In a welding robot's forearm, a 24 mm torch cable must pass two wrist motors without bringing dust to them, and this part is its duct. From the rear face of a rubber bush at the forearm's root (32 mm bore, 6 thick), which also has to hold the part endways, a tube of 50 bore with four 5 mm leads on a 43 circle reaches 153 mm back, and a rubber grommet of 35 bore stands from 232 to 246 mm ahead. The part is pushed in blind from behind; the forearm rolls 180° each way round the cable, and 200 are made a year.

The cable rubs and turns inside this duct all day, so I want a slippery plastic, and acetal comes as ground tube. At 36 mm outside and 30 inside it leaves the cable 3 mm all round. The leads come in to 43 − 5 = 38 mm, 1 mm clear of it. The 35 mm grommet grips it by 1 mm and shuts out the dust.

It is 410 mm long: 157 behind the datum, so the cable leaves it past the outer tube, and 253 ahead, so it stands 7 mm through the grommet. The last 6 mm taper to 33, and that cone finds the grommet's bore when the tube is pushed in blind.

A waist of 33 mm, 6 long, takes the root bush and stops the tube from creeping; 1.5 mm of wall is left there, enough for a part that carries only a cable. The tube is sawn to length, then both ends and the waist are turned close to the collet, because so long a plastic tube would whip. The bore's edges are eased.

CAD program (build123d, mm):

```python
"""Torch tube, its front toward +z. Its waist lies in the root bush, whose rear face, the datum, is at z = 145; its cone goes through the window bush, which is the grommet ahead."""

import math
from typing import NamedTuple
from build123d import *

LEAD_IN = 0.5


class Bearing(NamedTuple):
    bore: float
    outer: float
    width: float


BULKHEAD = (56, 68)
ROLL_PILOT_D = 78
ROLL_BEARING = Bearing(ROLL_PILOT_D, 146, 16)
ROLL_REAR = BULKHEAD[1] + ROLL_BEARING.width
ROLL_BODY_L = 42
ROLL_FLANGE_T = 14
ROLL_SPIGOT = (100, 3)
ROLL_TUBE_FLANGE = (62, 2)
FOREARM_REAR = ROLL_REAR + ROLL_BODY_L + ROLL_FLANGE_T
WINDOW_START = 390
TORCH_TUBE_D, TORCH_TUBE_WALL, TORCH_TUBE_X = 36, 3, (-12, WINDOW_START + 8)  # keeps the torch cable, and the dust that comes with it, out of the motor room
TORCH_TUBE_WAIST, TORCH_TUBE_CONE = 33, 6  # the root bush lies in the waist and holds the tube endways; the cone, as slim at its tip, finds the window bush
BUSH_T = 6
ROOT_BUSH_X = FOREARM_REAR + ROLL_SPIGOT[1] + ROLL_TUBE_FLANGE[1]


def outline(*corners):
    """A polygon of (u, v) or (u, v, radius) corners."""
    points, edges, ends = [Vector(c[0], c[1]) for c in corners], [], []
    for k, corner in enumerate(corners):
        here, r = points[k], corner[2] if len(corner) > 2 else 0
        back, on = (points[k - 1] - here).normalized(), (points[(k + 1) % len(points)] - here).normalized()
        half = math.radians(back.get_angle(on)) / 2
        ends.append((here + back * (r / math.tan(half)), here + (back + on).normalized() * (r / math.sin(half) - r), here + on * (r / math.tan(half))) if r else (here, None, here))
    for (start, middle, end), following in zip(ends, ends[1:] + ends[:1]):
        edges += [Edge.make_three_point_arc(start, middle, end)] if middle else []
        edges += [Edge.make_line(end, following[0])] if (following[0] - end).length > 1e-6 else []
    face = Face(Wire(edges))
    return face if face.normal_at().Z > 0 else -face


def turn(*profile, on=Location(), mode=Mode.ADD):
    """Revolves (radius, height) corners about the z of a place."""
    axis = Plane(on)
    revolve(on * Rot(90, 0, 0) * outline(*profile), Axis(axis.origin, axis.z_dir), mode=mode)


def ring(d, bore, z0, z1, on=Location(), mode=Mode.ADD, edge=0.0):
    """A cylinder or tube along the z of a place, its outer edges chamfered by edge."""
    r = d / 2
    rim = [(r - edge, z0), (r, z0 + edge), (r, z1 - edge), (r - edge, z1)] if edge else [(r, z0), (r, z1)]
    turn((bore / 2, z0), *rim, (bore / 2, z1), on=on, mode=mode)


r, bore, waist, (rear, front) = TORCH_TUBE_D / 2, TORCH_TUBE_D / 2 - TORCH_TUBE_WALL, TORCH_TUBE_WAIST / 2, TORCH_TUBE_X
with BuildPart() as tube:
    turn((bore + 1, rear), (r - 1, rear), (r, rear + 1), (r, front - TORCH_TUBE_CONE), (waist, front), (bore + LEAD_IN, front), (bore, front - 1), (bore, rear + 1))
    ring(TORCH_TUBE_D + 1, TORCH_TUBE_WAIST, ROOT_BUSH_X, ROOT_BUSH_X + BUSH_T, mode=Mode.SUBTRACT)

result = tube.part
```
